A ring-shaped RF coil stands flat on a circuit board and needs an insulating seat below it and a matching cover above.

From the coil's axis: the winding is 29.5 mm outside, 11.9 mm inside and 13.7 mm high. Its two wire leads, 1.12 mm thick, run down to the board at 14.6 mm radius and must not be touched. An M4 screw on the axis clamps the whole stack through a metal spacer, 8 mm outside and 15 mm long, so each piece is squeezed between the spacer and the board or the screw's head. A soft pad fills the gap between winding and cover.

The coil carries about 3 A at 1 MHz with up to 80 V across it. Air inside the unit may reach 90 °C and is dry. Two per unit, 800 a year.

Seat and cover do the same work, so one flat disc serves for both. It must insulate and also take the screw's clamp over the 8 mm spacer, which calls for a hard sheet, not a soft one. I use vulcanised fibre, 1.5 mm thick, which a steel-rule die cuts cleanly in one stroke.

The diameter is 26 mm. The inner side of each lead is at 14.6 - 0.56 = 14.0 mm radius, so the disc's edge clears it by 1 mm and needs no notches. It still reaches under most of the 29.5 mm winding. The single hole is 4.5 mm, clearance for the M4 screw.

The part in FreeCAD (millimetres):

```python
"""Coil disc."""

import FreeCAD as App
import Part
from FreeCAD import Vector

M4_CLEAR = 4.5
DISC_D = 26
DISC_T = 1.5
bore = M4_CLEAR
outside = DISC_D
thickness = DISC_T

washer = Part.makeCylinder(outside / 2, thickness)
washer = washer.cut(Part.makeCylinder(bore / 2, thickness + 2, Vector(0, 0, -1)))

result = washer
Part.show(result)
```
